On a hand-cranked tilting table, a fixed stop ends the travel at both ends by meeting the ends of a curved slot, 13.1 mm wide, in an iron gear sector. The stop stands on a 6 mm weldable steel plate with a 12.3 mm locating hole. Measured from the plate's face, the sector lies between 11 and 27 mm, and its hub leaves 22 mm free around the stop's axis. A hard pull of 150 N on the crank, with the load helping, puts about 5.3 kN sideways on the stop; 1,000 a year.

The slot admits a 12 mm pin, but the force acts well away from the plate. A plain 12 mm pin touched 15 mm from the plate would see 5,300 x 15 / 170 = 468 MPa at its root, above the yield of S355.

So I thicken the first 10 mm to 20 mm diameter, which stops 1 mm short of the sector. The thin part is now loaded only 5 mm from its step, at 156 MPa, and the thick root sees 5,300 x 15 / 785 = 101 MPa.

The pin ends 20 mm from the plate, which leaves 8 mm of full contact in the slot behind a 1 mm chamfer. A 12 mm spigot, 5 mm long, drops into the plate's hole and places the pin, and the shoulder gives a full circle for a fillet weld. S355 bar turns cleanly and welds to the plate.

CAD program (CadQuery, mm):

```python
"""Stop pin."""

import cadquery as cq

STOP_D = 12
STOP_L = 20
STOP_BASE_D = 20
STOP_BASE_L = 10
STOP_SPIGOT = 5

pin = (
    cq.Workplane("XY")
    .workplane(offset=-STOP_SPIGOT)
    .circle(STOP_D / 2)
    .extrude(STOP_SPIGOT + STOP_L)
    .edges("%CIRCLE")
    .chamfer(1)
)
base = cq.Workplane("XY").circle(STOP_BASE_D / 2).extrude(STOP_BASE_L)

result = pin.union(base)
```
